Function: hold a 10 g toy wand upright in the top of a pet robot while it drives, and let go when the owner pulls it back by hand, at roughly 4 N.

Datum: floor z = 0, y rearwards from the ball's centre, x = 0 in the middle.
- The wand has a head 4.2 mm across. It drops through a 4.6 mm hole in the cap at y 35, then slides forwards in a 3 mm slot to y 26.5.
- The cap's underside is at z 107.6 above y 26.5 and at z 106.3 above y 35.
- Two bosses of the cap end at z 101.3, at x ±8.2, y 30.75. They take 2 mm thread-forming screws from below.
- Fluff falling through the keyhole must not reach the electronics underneath.
- The wand is put in and taken out many times.
- Yearly need: 60,000.

Repeated snapping asks for a springy plastic that wears well, so the socket is moulded in acetal and has its springs built in.

It is a closed box under the keyhole, with a floor of 1.3 mm and walls of 1.2 to 1.3 mm. Its upper edge follows the cap's underside, so fluff stays in the box. The pocket is 8.8 mm wide and runs from y 23.8 to 38.1, which gives the head room along its whole path. Two ears under the bosses, also 1.3 mm thick, take the screws.

Two round pins rise from the floor at y 27.9. The floor lies at z 94.3, and a rail 1.2 mm wide along the middle, with its top at z 101.3, carries the head. A head with a flat underside thus meets the pins 7 mm above their roots, where there is about 3.4 mm between them. The 4.2 mm head has to push each one aside by 0.41 mm, and then rests just in front of them. The pins are about 12.8 mm long and end 0.3 mm below the cap, so they are free to bend.

The rail is there because a head that rests level with the pins' roots meets them where they are stiff. On a floor at z 101.3 the pins are only 5.8 mm long, and give 4 N only to a head that presses on their tips. Stiffness grows with the inverse cube of the height, so even at half height the force is eight times as great, about 32 N, and the root is strained by about 12%, far more than acetal takes again and again.

At 7 mm up, with acetal at 2,700 MPa, each pin has a stiffness of 3 × 2,700 × 0.55 / 7³ = 13 N/mm. The pull is greatest when the head has pushed each pin aside by 0.33 mm, with 4.3 N; 0.44 of that acts against the pull, friction of 0.2 included, so the two hold with 2 × 4.3 × 0.44 = 3.8 N. The root is strained by at most 1.5 × 0.41 × 1.87 / 7² = 2.3%, which acetal takes again and again. The holding force is an estimate, and must be tested with real wands.

The box ends at z 93, clear of the nearest lead, at z 90. Its sides stand 2.4 mm from the screws' axes, so a driver up to 4.5 mm across passes. A ball-shaped head would meet the pins 2.1 mm higher, where they are softer and overlap it less, and only about 1.6 N would be left; for such a head the floor must lie only 4.5 mm below the rail's top, at z 96.8, which brings back about 4 N. So the shape of the wand's head must be settled before the mould is cut. The mould parts at the ears' underside and the outside tapers both ways from there, so everything draws straight up or down, and the mould needs no slide.

The model, in CadQuery:

```python
"""Wand socket."""

from math import asin, cos, degrees, radians, sin, tan
import cadquery as cq

BALL_R, BALL_Z, WALL = 58, 52.5, 2
DRAFT = 0.6
TAIL_R = 170
TAIL_FROM = 3.5
KEY_FRONT = 26.5
KEY_BACK = 35
WAND_Z, WAND_SCREW_X, WAND_WALL, WAND_ROOM = 100, 8.2, 1.3, 4.4
DETENT_D, DETENT_GAP, DETENT_BEHIND = 1.6, 3.5, 1.4  # two spring pins close behind the wand's 4.2 head; they hold it with about 4 N if its underside is flat
RAIL_H, RAIL_W = 7, 1.2  # the rail carries the head this far above the pins' roots, where they are soft; 4.5 for a ball-shaped head
WAND_Y = (KEY_FRONT + KEY_BACK) / 2
CLEAR_D = 2.3
CENTRE = (0, 0, BALL_Z)


def post(x, y, root, tip, d, draft=DRAFT):
    """A drafted round post, d across at its tip."""
    grown = d / 2 + abs(tip - root) * tan(radians(draft))
    cone = cq.Solid.makeCone(grown, d / 2, abs(tip - root), cq.Vector(x, y, root), cq.Vector(0, 0, tip - root))
    return cq.Workplane(obj=cone)


def rib(x0, x1, y0, y1, root, tip, corner=0, draft=DRAFT):
    """A drafted rib or block, of these sizes at its tip."""
    grow = abs(tip - root) * tan(radians(draft))
    plan = cq.Sketch().rect(abs(x1 - x0) + 2 * grow, abs(y1 - y0) + 2 * grow)
    if corner:
        plan = plan.vertices().fillet(corner + grow).reset()
    plane = cq.Plane(((x0 + x1) / 2, (y0 + y1) / 2, root), (1, 0, 0), (0, 0, tip - root))
    return cq.Workplane(plane).placeSketch(plan).extrude(abs(tip - root), taper=draft)


def ray(angle):
    """The direction this many degrees forward of straight down."""
    return cq.Vector(-sin(radians(angle)), -cos(radians(angle)), 0)


def teardrop(inset=0):
    """The cap's body: the ball in front, drawn out behind on a large radius."""
    r, tail = BALL_R - inset, TAIL_R - inset
    out = ray(TAIL_FROM)
    hub = out * (r - tail)
    tail_to = -degrees(asin(60 / tail))
    end = hub + ray(tail_to) * tail
    return (
        cq.Workplane("YZ", origin=CENTRE)
        .moveTo(-r, 0)
        .threePointArc(ray((90 + TAIL_FROM) / 2) * r, out * r)
        .threePointArc(hub + ray((TAIL_FROM + tail_to) / 2) * tail, end)
        .lineTo(end.x, 0)
        .close()
        .revolve(360, (0, 0, 0), (1, 0, 0))
    )


floor, side = WAND_Z + WAND_WALL - RAIL_H, WAND_ROOM + WAND_WALL
front, back = KEY_FRONT - 2.7, KEY_BACK + 3.1

ears = (
    cq.Workplane("XY", origin=(0, WAND_Y, WAND_Z))
    .slot2D(2 * WAND_SCREW_X + 5.4, 5.4)
    .pushPoints([(-WAND_SCREW_X, 0), (WAND_SCREW_X, 0)])
    .circle(CLEAR_D / 2)
    .extrude(WAND_WALL)
)

result = (
    rib(-side, side, front - WAND_WALL, back + WAND_WALL, WAND_Z, 110, 2.5)
    .intersect(teardrop(WALL))
    .union(rib(-side, side, front - WAND_WALL, back + WAND_WALL, WAND_Z, floor - WAND_WALL, 2.5))  # below the ears the box tapers downwards, for the mould's lower half
    .union(ears)
    .cut(rib(-WAND_ROOM, WAND_ROOM, front, back, 111, floor, 1.2))
    .union(rib(-RAIL_W / 2, RAIL_W / 2, KEY_FRONT - 3.3, KEY_BACK + 3.7, floor, floor + RAIL_H))  # the rail, let into both end walls
)
for s in (1, -1):
    pin = post(s * (DETENT_GAP + DETENT_D) / 2, KEY_FRONT + DETENT_BEHIND, floor, 112, DETENT_D - 0.1)
    result = result.union(pin.intersect(teardrop(WALL + 0.3)))
```
